This part carries the works of a guitar tuning machine behind the headstock. Sizes are in mm from the post's axis in the headstock's back face: x towards the button, y along the row, z forwards.
- Headstock: hole 9.8 to 10; front bushing M8 x 0.75, 5 of thread; one 2.2 wood screw, freely placed; next machine 24 away.
- Post: diameter 6, shoulder at z 0, journal 4.93; end play 0.04 to 0.2.
- Wheel: diameter 10, z -2.5 to -6.1; its screw reaches -8.7.
- Shaft at y -7.02, z -4.3, entering from -x: journal 6.23 at x -7 to -5, worm 6, shank 3.93. Washers (6.1, 6.2) thrust at x 6.8 (190 N) and 15.2 (140 N).
- Cap: spigot 10.64 x 1.5, ribs on 10.88, flange 12.6 at z -8.7.
- String torque 0.39 N m.
- Sweat outside, grease inside.
- 600,000 a year.

Bearings, thread and outer shell in one piece, at this volume, point to die-cast zinc with chrome against sweat. The thread and bearing bores are cut afterwards.

The shaft's bores step from 6.3 to 6.2 to 4.0 mm, so it enters from one end and thrusts on the last step. The 6.2 mm bore breaks into the wheel's pocket, where the gears mesh. A 2.36 mm wall holds the post both ways. Only a 7.4 mm pad on it can touch the wheel, so one small face sets the end play and the teeth stay clear of the roof.

The collar tapers from 9.75 to 9.6 mm and has 6.8 mm of thread. The screw tab slants at 45°: along the row, the body would be 24.4 mm long on a 24 mm spacing. Three 0.7 mm spikes bite into the wood and help the screw against the string's torque.

The wall between a mounting-face panel and the end bore is only 4.3 - 3.15 - 0.4 = 0.75 mm.

The model, in CadQuery:

```python
"""Housing."""

from math import asin, cos, degrees, pi, radians, sin, tan
import cadquery as cq

MODULE = 0.5
TEETH = 18
WORM_PITCH_D = 5
WHEEL_W = 3.6
LEAD_ANGLE = degrees(asin(MODULE / WORM_PITCH_D))
LEAD = pi * MODULE / cos(radians(LEAD_ANGLE))
WHEEL_PITCH_D = TEETH * LEAD / pi
CENTRES = (WORM_PITCH_D + WHEEL_PITCH_D) / 2
END_PLAY = 0.14
DRAFT, CORE_DRAFT, STEP_DRAFT = 1, 2, 10
EDGE_R = 0.4
ROOT_R = 0.2
BOX_W, BARREL_R, WORM_DROP = 14.5, 4.2, 4.3
BOX_H = WORM_DROP + BARREL_R
FRONT = CENTRES + BARREL_R / cos(radians(DRAFT)) + WORM_DROP * tan(radians(DRAFT))
NECK_ROOT, NECK_ROOT_D, NECK_END, NECK_END_D = 6.6, 8.3, 15.2, 6.4
COLLAR_D, COLLAR_TOP_D, COLLAR_H, COLLAR_CHAMFER = 9.75, 9.6, 8, 0.4  # enters a headstock hole of 9.8 to 10 mm when plated
BUSHING_D, BUSHING_PITCH, BUSHING_MOUTH_D = 8, 0.75, 8.2  # M8 x 0.75 for the hex bushing
BUSHING_DEPTH = 6.8
TAB_ANGLE, TAB_REACH, TAB_R, TAB_FLARE, TAB_T, TAB_ROOT_R = 135, 10.3, 2.8, 10, 1.9, 0.6
TAB_HOLE_D = 2.5  # for a 2.2 mm wood screw
PANEL_DEPTH, PANEL_RIM, PANEL_RIB, PANEL_BACK, PANEL_RING_R = 0.4, 0.8, 2, 1, 5.4
SPIKE_CIRCLE_R, SPIKE_D, SPIKE_TIP_D, SPIKE_H, SPIKES = 6.2, 1.1, 0.2, 0.7, 3
POST_BORE, PAD_D, PAD_H = 5, 7.4, 0.4
POCKET_D, BACK = 10.4, 8.7
CAP_SEAT_D, CAP_SEAT_DEPTH = 10.8, 1.6
END_BORE = 6.3
END_BORE_TO, CHAMBER_D, CHAMBER_TO, NECK_BORE = -4.5, 6.2, 6.8, 4
WHEEL_TOP = WORM_DROP - WHEEL_W / 2
BEARING_WALL = WHEEL_TOP - END_PLAY
CAP_D = 12.6
WORM_AXIS = cq.Workplane("YZ", origin=(0, -CENTRES, -WORM_DROP))


def slope(angle, length):
    return length * tan(radians(angle))


def housing_body():
    """The outside of the housing."""
    # Gear box and screw tab
    body = (
        cq.Workplane("XY")
        .moveTo(-BOX_W / 2, 0)
        .threePointArc((0, BOX_W / 2), (BOX_W / 2, 0))
        .lineTo(BOX_W / 2, -FRONT)
        .lineTo(-BOX_W / 2, -FRONT)
        .close()
        .extrude(-BOX_H, taper=DRAFT)
    )
    flare = radians(TAB_FLARE)
    tip_x, tip_y = TAB_REACH + TAB_R * sin(flare), TAB_R * cos(flare)
    root_x = tip_x - (TAB_REACH - TAB_R) * cos(flare)
    root_y = tip_y + (TAB_REACH - TAB_R) * sin(flare)
    tab = (
        cq.Workplane("XY")
        .transformed(rotate=(0, 0, TAB_ANGLE))
        .moveTo(root_x, -root_y)
        .lineTo(tip_x, -tip_y)
        .threePointArc((TAB_REACH + TAB_R, 0), (tip_x, tip_y))
        .lineTo(root_x, root_y)
        .close()
        .extrude(-TAB_T, taper=DRAFT)
    )
    body = body.union(tab)
    # Round under the worm, then the tab's roots and all edges
    body = body.faces("<Z").edges("<Y").fillet(BARREL_R)
    body = (
        body.edges()
        .filter(lambda e: 0.1 - TAB_T < e.Center().z < -0.1)
        .sort(lambda e: e.Center().Length)[:2]
        .fillet(TAB_ROOT_R)
    )
    body = body.faces(">Z").edges().add(body.faces("<Z").edges(">Y")).fillet(EDGE_R)
    # Neck
    neck = (
        cq.Workplane("XY", origin=(0, -CENTRES, -WORM_DROP))
        .polyline([(NECK_ROOT, 0), (NECK_END, 0), (NECK_END, NECK_END_D / 2), (NECK_ROOT, NECK_ROOT_D / 2)])
        .close()
        .revolve(360, (0, 0), (1, 0))
        .faces(">X")
        .edges()
        .fillet(EDGE_R)
    )
    body = body.union(neck)
    # Collar
    collar = (
        cq.Workplane(obj=cq.Solid.makeCone(COLLAR_D / 2, COLLAR_TOP_D / 2, COLLAR_H))
        .faces(">Z")
        .edges()
        .chamfer(COLLAR_CHAMFER)
    )
    body = body.union(collar)
    body = (
        body.edges("%CIRCLE")
        .filter(lambda e: abs(e.radius() - COLLAR_D / 2) < 1e-3)
        .fillet(ROOT_R)
    )
    # Two sunk panels in the mounting face
    panel_l = FRONT - PANEL_RIM - PANEL_BACK
    panels = (
        cq.Sketch()
        .push([(0, -PANEL_BACK - panel_l / 2)])
        .rect(BOX_W - 2 * PANEL_RIM, panel_l)
        .reset()
        .circle(PANEL_RING_R, mode="s")
        .rect(PANEL_RIB, 2 * FRONT, mode="s")
        .reset()
        .vertices()
        .fillet(EDGE_R)
        .reset()
    )
    body = body.cut(cq.Workplane("XY").placeSketch(panels).extrude(-PANEL_DEPTH, taper=STEP_DRAFT))
    # Spikes that bite into the headstock
    spike = cq.Solid.makeCone(SPIKE_D / 2, SPIKE_TIP_D / 2, SPIKE_H)
    body = body.union(
        cq.Workplane("XY")
        .polarArray(SPIKE_CIRCLE_R, 180, 180, SPIKES)
        .eachpoint(lambda loc: spike.moved(loc))
    )
    # Raised seat of the cap
    seat = cq.Solid.makeCone(CAP_D / 2, CAP_D / 2 + slope(STEP_DRAFT, BACK - BOX_H), BACK - BOX_H)
    return body.union(cq.Workplane(obj=seat).translate((0, 0, -BACK)))


def tab_hole():
    hole = cq.Solid.makeCone(TAB_HOLE_D / 2 + slope(CORE_DRAFT, TAB_T), TAB_HOLE_D / 2, TAB_T)
    return (
        cq.Workplane(obj=hole)
        .translate((TAB_REACH, 0, -TAB_T))
        .rotate((0, 0, 0), (0, 0, 1), TAB_ANGLE)
    )


def wheel_pocket():
    """The cored room of the wheel, from the cap's seat to the thrust pad."""
    roof, seat = BEARING_WALL - PAD_H, BACK - CAP_SEAT_DEPTH
    return (
        cq.Workplane("XZ")
        .polyline([(0, -BACK), (CAP_SEAT_D / 2, -BACK), (CAP_SEAT_D / 2, -seat), (POCKET_D / 2, -roof), (PAD_D / 2 + PAD_H, -roof),
                   (PAD_D / 2, -BEARING_WALL), (0, -BEARING_WALL)])
        .close()
        .revolve(360, (0, 0), (0, 1))
        .faces(">Z")
        .edges(cq.selectors.RadiusNthSelector(-1))
        .fillet(EDGE_R)
    )


housing = housing_body().cut(tab_hole()).cut(wheel_pocket())
# Bushing thread and the post's bearing
housing = (
    housing.faces(">Z")
    .workplane(origin=(0, 0, 0))
    .cskHole(BUSHING_D, BUSHING_MOUTH_D, 90, BUSHING_DEPTH)
)
housing = housing.faces(">Z").workplane(origin=(0, 0, 0)).hole(BUSHING_D - BUSHING_PITCH, COLLAR_H)
housing = (
    housing.faces(">Z")
    .workplane(offset=-COLLAR_H, origin=(0, 0, 0))
    .cskHole(POST_BORE, POST_BORE + 2 * ROOT_R, 90, WHEEL_TOP)
)
# Stepped bore of the worm shaft
for d, to in ((END_BORE, END_BORE_TO), (CHAMBER_D, CHAMBER_TO), (NECK_BORE, NECK_END)):
    housing = housing.cut(WORM_AXIS.workplane(offset=-BOX_W / 2).circle(d / 2).extrude(BOX_W / 2 + to, combine=False))

result = housing
```
